Cover the left flank of a quadcopter's electronics bay, y -50 to 62, against grass and knocks. It must come off sideways without tools.

Datum: centreline x = 0, y aft, ground z = 0. Plates lie at z 14 and 36, with 5 mm standoffs between them at (12.5, -45) and (9.5, 44). A circuit board reaches x 17 from y -42 to 8, at z 17.2 to 19.2. A second one above it reaches x 15 from y -33 to 2.5, at z 23.4 to 25.

Leave ways for:
- motor leads, below z 21: y -40 to -27 at the board, slanting forward to y -40 to -31 at x 19, and y -8 to 9
- two battery straps, 15 wide, at z 34.6 to 36: from y -27 and from y 20
- a USB-C plug at y -17, z 26.6
- a light strip, 5 x 26 mm, stuck inside at y 24.5, z 28.1, its lamps showing
- air for a 5 W transmitter at y 10 to 40

Rear propeller: 64.8 mm radius round (82.5, 77). Our presses fill no rigid wall under 1 mm.

A panel that snaps on and takes knocks wants a tough, springy plastic, so this is injection moulded polycarbonate with a 1.2 mm wall.

It clips onto the two standoffs. Each has an eye at the top and one at the bottom, with a 4.6 mm mouth that springs over the 5 mm post. The mouths flare 30 degrees to start the post. The panel ends 0.3 mm under the top plate, so it slides out between the plates.

The main face is at x 19, which puts its inside 0.8 mm clear of the lower circuit board. The hollows in the upper half of the face reach in to x 15.4, 0.4 mm clear of the upper board. The rear end slopes in and keeps 2.6 mm from the propeller.

Notches open downward for the motor leads and upward for the straps, so neither has to be threaded. A fin shields the front leads. The USB opening is 14 x 6.6 mm. Four slanted vents lie beside the transmitter, with a 22 x 2.6 mm window for the lamps above them.

Two slides in the mould form the edges, notches and clips.

The part in build123d (millimetres):

```python
"""Left side panel."""

import math
from build123d import *

BOTTOM_Z = 3
PLATE_T = 3
ARM_T = 5
BAY_H = 22
ARM_Z = BOTTOM_Z + PLATE_T
MAIN_Z = ARM_Z + ARM_T
DECK_Z = MAIN_Z + PLATE_T
TOP_Z = DECK_Z + BAY_H
FRONT_POST = (12.5, -45)
MID_POST = (9.5, 44)
POST_D = 5
POST_EYE = 5.2
SHELL = 1.2
PANEL_X, PANEL_FRONT, PANEL_REAR = (14.7, 17, 19), -49.8, 62
PANEL_TOP = TOP_Z - 0.3  # it slides between the plates
PANEL_KNEES = (-20, 0)  # between them the face rises from its low front to its full height
PANEL_ROWS = [
    [(PANEL_FRONT, DECK_Z), *((y, PANEL_TOP) for y in (PANEL_FRONT, *PANEL_KNEES, PANEL_REAR)), (PANEL_REAR, DECK_Z)],
    [(PANEL_FRONT + 0.1, DECK_Z), *((y, PANEL_TOP) for y in (PANEL_FRONT + 0.1, *PANEL_KNEES, PANEL_REAR - 1)), (PANEL_REAR - 1, DECK_Z)],
    [(PANEL_FRONT + 0.8, 15), (PANEL_FRONT + 0.8, 26), *zip(PANEL_KNEES, (26, 31.5)), (PANEL_REAR - 14, 31.5), (PANEL_REAR - 7, 15)]]
PANEL_SCOOPS = [  # a slanted band stands between the two
    (16.6, [(-22.5, 24), (1, 24), (7, 38), (-37.5, 38)], [(-24.3, 22.8), (2, 22.8), (8.5, 38), (-40.5, 38)]),
    (16.8, [(-47.2, 24), (-36, 24), (-43.8, 32), (-47.2, 32.6)], [(-47.8, 22.8), (-32.5, 22.8), (-43.2, 33.2), (-47.8, 33.8)])]
PANEL_FIN = [(18.4, -36.5, 21.8), (18.4, -28.3, 25.6), (18.4, -25.5, 15.2), (18.4, -32, 15.2), (22, -29.5, 16), (21.2, -33, 17.4)]  # it shields the front motor's leads
PANEL_RIDGE, RIDGE_H = [(38, 31), (46, 31), (52, 17), (44, 17)], 1.2
PANEL_VENTS, PANEL_VENT_W = [[(y, 16.8), (y - 2.5, 24.4)] for y in (17, 23, 29, 35)], 2.4
STRIP_Y = 24.5
STRIP_Z = 28.1
LIGHT_WINDOW = (22, 2.6)
USB_OPENING, USB_Z = (14, 6.6), 26.6  # clears a USB type C plug
LEAD_NOTCH_TOP = 21.5
LEAD_NOTCHES = [  # x, first and last y, and top: the front one follows its leads out under the fin
    [(14.2, -40.5, -26.5, LEAD_NOTCH_TOP), (19.2, -40.5, -31, LEAD_NOTCH_TOP), (23, -41.5, -35, 19.5)], [(14.2, -9, 10.5, LEAD_NOTCH_TOP), (23, -9, 10.5, LEAD_NOTCH_TOP)]]
STRAP_NOTCH_LEAD = (7, 1)  # how far each notch reaches ahead of its strap
STRAP_NOTCH_Z, CLIP_D, EYE_T = 33.4, 7.4, 2
CLIP_GAP, CLIP_LEAD_IN, CLIP_RAMP = POST_D - 0.4, 30, 1.2  # the eyes are open clips, whose tips slope away from the plates
STACK_Y = -17
STRAP_W = 15
STRAP_Y = (-27, 20)
UP = (Align.CENTER, Align.CENTER, Align.MIN)


def anticlockwise(points):
    area = sum(a[0] * b[1] - b[0] * a[1] for a, b in zip(points, points[1:] + points[:1]))
    return points if area > 0 else points[::-1]


def grown(points, by):
    """An outline moved outward, with mitred corners."""
    points, out = anticlockwise(points), []
    for a, b, c in zip(points[-1:] + points, points, points[1:] + points[:1]):
        m, n = ((Vector(*q) - Vector(*p)).normalized().cross(Vector(0, 0, 1)) for p, q in ((a, b), (b, c)))
        shift = (m + n) * (by / (1 + m.dot(n)))
        out.append((b[0] + shift.X, b[1] + shift.Y))
    return out


def faceted(plane, *rows):
    """A solid with straight flanks through outlines, each given with its height over the plane."""
    return Solid.make_loft([Wire.make_polygon([plane.from_local_coords((a, b, h)) for a, b in anticlockwise(points)]) for h, points in rows], ruled=True)


def drafted(plane, points, start, end, lean):
    """An outline at start that grows by lean a side until end."""
    return faceted(plane, (start, points), (end, grown(points, lean)))


def slot_outline(ends, width):
    (a, b), (c, d) = ends
    return [(a - width / 2, b), (a + width / 2, b), (c + width / 2, d), (c - width / 2, d)]


def box_outline(width, height, x=0, y=0):
    return [(x + a * width / 2, y + b * height / 2) for a, b in ((-1, -1), (1, -1), (1, 1), (-1, 1))]


def scoops(table, face, wall=0):
    """The hollows that are pressed into a shell's face; with a wall, the bulges that they raise inside it."""
    return [faceted(Plane.YZ, (x - wall, grown(floor, wall / 2)), (face - wall, grown(mouth, 0.8 * wall)), (face + 0.5, grown(mouth, 0.8 * wall + 0.1))) for x, floor, mouth in table]


def panel_room():
    room = faceted(Plane.YZ, (PANEL_X[0] - 1, grown(PANEL_ROWS[0], -SHELL + 0.05)), (PANEL_X[1] - 1, grown(PANEL_ROWS[1], -SHELL)), (PANEL_X[2] - SHELL, grown(PANEL_ROWS[2], -0.7)))
    return room.cut(*scoops(PANEL_SCOOPS, PANEL_X[2], SHELL))


def panel_notches():
    """The ways for the motor leads below and for the straps above."""
    below = [faceted(Plane.YZ, *((x, [(a - 1.5, DECK_Z - 1), (b + 1.5, DECK_Z - 1), (b, top), (a, top)]) for x, a, b, top in rows)) for rows in LEAD_NOTCHES]
    above = [[(y - lead, STRAP_NOTCH_Z), (y + STRAP_W + 1, STRAP_NOTCH_Z), (y + STRAP_W + 3, TOP_Z + 1), (y - lead - 2, TOP_Z + 1)] for y, lead in zip(STRAP_Y, STRAP_NOTCH_LEAD)]
    return below, [drafted(Plane.YZ, notch, PANEL_X[0] - 0.5, PANEL_X[2] + 3, 0) for notch in above]


def panel_eye(x, y, z, way, root):
    """An eye that lies on the height z and thickens, the given way, toward its root in the wall."""
    r = CLIP_D / 2
    rows = [(x - r, 0.42 * r, CLIP_RAMP, -0.2), (x - 0.42 * r, r - 0.1, 0, -0.15), (PANEL_X[1] - 0.2, r + 0.05, 0, 0), (root[0], r + 0.1, root[1], 0.05)]
    return faceted(Plane.YZ, *((at, [(y - w, z + way * a), (y + w, z + way * a), (y + w, z + way * (EYE_T + b)), (y - w, z + way * (EYE_T + b))]) for at, w, a, b in rows))


def clip_mouth(x, y):
    """The way for a standoff into its eye, from the middle of the craft."""
    pinch = x - math.sqrt(POST_EYE ** 2 - CLIP_GAP ** 2) / 2
    flare = CLIP_GAP / 2 + EYE_T * math.tan(math.radians(CLIP_LEAD_IN))
    return drafted(Plane.XY, [(pinch, y - CLIP_GAP / 2), (pinch, y + CLIP_GAP / 2), (pinch - EYE_T, y + flare), (x - CLIP_D / 2 - 0.1, y + flare), (x - CLIP_D / 2 - 0.1, y - flare), (pinch - EYE_T, y - flare)], DECK_Z, TOP_Z, 0)


face = PANEL_X[2]
with BuildPart() as panel:
    add(faceted(Plane.YZ, *zip(PANEL_X, PANEL_ROWS)))
    add(drafted(Plane.YZ, PANEL_RIDGE, face, face + RIDGE_H, -RIDGE_H))
    add(panel_room(), mode=Mode.SUBTRACT)
    for post in (FRONT_POST, MID_POST):  # the panel pulls off two standoffs sideways
        add(panel_eye(*post, DECK_Z, 1, (face - 0.8, 1)))
        add(panel_eye(*post, PANEL_TOP, -1, (PANEL_X[1] + 0.2, 1.2)))
        add(clip_mouth(*post), mode=Mode.SUBTRACT)
    with Locations(FRONT_POST, MID_POST):
        Cylinder(POST_EYE / 2, TOP_Z, align=UP, mode=Mode.SUBTRACT)
    add(scoops(PANEL_SCOOPS, face), mode=Mode.SUBTRACT)
    ConvexPolyhedron(PANEL_FIN)
    for notches in panel_notches():
        add(notches, mode=Mode.SUBTRACT)
    with BuildSketch(Plane.YZ.offset(PANEL_X[0])):
        with Locations((STACK_Y, USB_Z)):
            SlotOverall(*USB_OPENING)
    extrude(amount=face - PANEL_X[0], taper=-2, mode=Mode.SUBTRACT)
    for vent in PANEL_VENTS:
        add(drafted(Plane.YZ, slot_outline(vent, PANEL_VENT_W), face - 2, face + 1, 0.2), mode=Mode.SUBTRACT)
    add(drafted(Plane.YZ, box_outline(*LIGHT_WINDOW, STRIP_Y, STRIP_Z), face - 2, face + 1, 0.2), mode=Mode.SUBTRACT)

result = panel.part
```
